A 4-pin GX16 socket connects the control computer to an arm-training table, and this part holds it behind a window in the table's plastic undercover. Measured from the socket's axis, which is the window's centre, the window is 94 × 64 mm with 6 mm corners; four M4 standoffs end at ±41 and ±26 mm, level with the part's inner face, and the cover's inner surface lies 2 mm below them. The socket has a 16 mm barrel, a 19 mm flange outside and a nut inside, is plugged by hand, and must stay in place with its wires when the cover is taken down; 300 a year, dry indoors.

Standoffs and cover leave exactly 2 mm, and a flat 2 mm sheet fills it. I laser cut it from galvanised steel, which is stiff enough for plugging by hand and needs no paint.

The outline is 100 × 70 mm with 8 mm corners. That overlaps the window by 3 mm along every side, so no gap opens into the electronics.

The four 4.5 mm holes lie inside the window. Their screw heads, like the socket's flange, pass through it, so the cover comes down on its own while panel, socket and wires stay on the standoffs.

A 16.2 mm hole takes the barrel with 0.1 mm all round, and flange and nut clamp the sheet between them.

The part in build123d (millimetres):

```python
"""Port panel."""

from build123d import *

CLEAR = {3: 3.4, 4: 4.5, 5: 5.5, 6: 6.6, 8: 9}
PANEL, PANEL_T, PANEL_SCREWS = (100, 70), 2, [(x, y) for x in (-41, 41) for y in (-26, 26)]
SOCKET_D = 16


def panel_blank():
    with BuildSketch() as blank:
        RectangleRounded(*PANEL, 8)
        with Locations(*PANEL_SCREWS):
            Circle(CLEAR[4] / 2, mode=Mode.SUBTRACT)
    return blank.sketch


with BuildPart() as panel:
    with BuildSketch():
        add(panel_blank())
        Circle(SOCKET_D / 2 + 0.1, mode=Mode.SUBTRACT)
    extrude(amount=PANEL_T)

result = panel.part
```
